- Seals two gas channels in a plastic base from each other and from the outside, under a screwed plate.
- Datum: centre of the seal path, x along the channels.
- The plate's groove is 1.7 wide and 1.2 deep. Its centreline is a rectangle of 78.4 × 8.6 with 1.6 corner radii, crossed by bars at x −6.6 (between the channels) and x −28 (over a flow element).
- The base's face is flat, and the plate closes on it plastic to plastic. The flow element's top lies 0.05 below that face.
- During assembly the plate is turned groove down, and the seal must not drop out.
- Pressure 7 bar, 21 bar without bursting; clean dry air, nitrogen or argon at 5 to 50 °C.
- 20,000 a year.

One moulding does the work of a ring and two cross seals, with no joints to leak where they meet. It is compression moulded in FKM, which suits clean dry gas.

The section is 1.1 wide and 1.5 high. In the 1.2 mm groove it is squeezed by 0.3 mm, or 20%; over the flow element, which lies 0.05 mm lower, by 0.25 mm, or 17%. Between the nibs it fills 1.65 of the groove's 2.04 mm², or 81%, so the rubber has room to spread before the plastic faces meet.

Ten round nibs along the two long sides, 17.5 mm apart, hold it in the plate while the groove faces down. They are 1.9 mm across in a 1.7 mm groove, so each is pinched by 0.2 mm. They take only the middle half of the height and stay clear of both sealing faces. The mould parts at half height, which keeps the flash off those faces too. Across a nib's middle the section is 2.25 mm², 0.21 more than the groove holds. Over the nib's 1.9 mm of length the rubber fills 98% of the groove, so the surplus must move a little way along it, where there is room.

The part in FreeCAD (millimetres):

```python
"""Channel gasket. Nibs keep it in the plate's groove while the plate is put on"""

import FreeCAD as App
import Part
from FreeCAD import Vector

PRESS = 0.2
PARTITION = (-8.4, -4.8)
TAP_BAR_X = -28
GASKET, GASKET_W, GASKET_H, GASKET_GROOVE, NIB_PITCH = (78.4, 8.6), 1.1, 1.5, (1.7, 1.2), 17.5


def rounded_box(length, width, radius):
    """A box of the gasket's height, centred on the z axis, with rounded corners."""
    box = Part.makeBox(length, width, GASKET_H, Vector(-length / 2, -width / 2, 0))
    corners = [e for e in box.Edges if e.BoundBox.ZLength > GASKET_H / 2]
    return box.makeFillet(radius, corners)


def gasket_outline(width):
    """A ring round the channels, with bars over the partition and the laminar pack."""
    outer = rounded_box(GASKET[0] + width, GASKET[1] + width, 1.6 + width / 2)
    inner = rounded_box(GASKET[0] - width, GASKET[1] - width, 1.6 - width / 2)
    bars = [
        Part.makeBox(width, GASKET[1], GASKET_H, Vector(x - width / 2, -GASKET[1] / 2, 0))
        for x in (sum(PARTITION) / 2, TAP_BAR_X)
    ]
    return outer.cut(inner).multiFuse(bars).removeSplitter()


nibs = [
    Part.makeCylinder((GASKET_GROOVE[0] + PRESS) / 2, GASKET_H / 2,
                      Vector(i * NIB_PITCH, y, GASKET_H / 4))
    for i in range(-2, 3)
    for y in (-GASKET[1] / 2, GASKET[1] / 2)
]
gasket = gasket_outline(GASKET_W).multiFuse(nibs).removeSplitter()

result = gasket
Part.show(result)
```
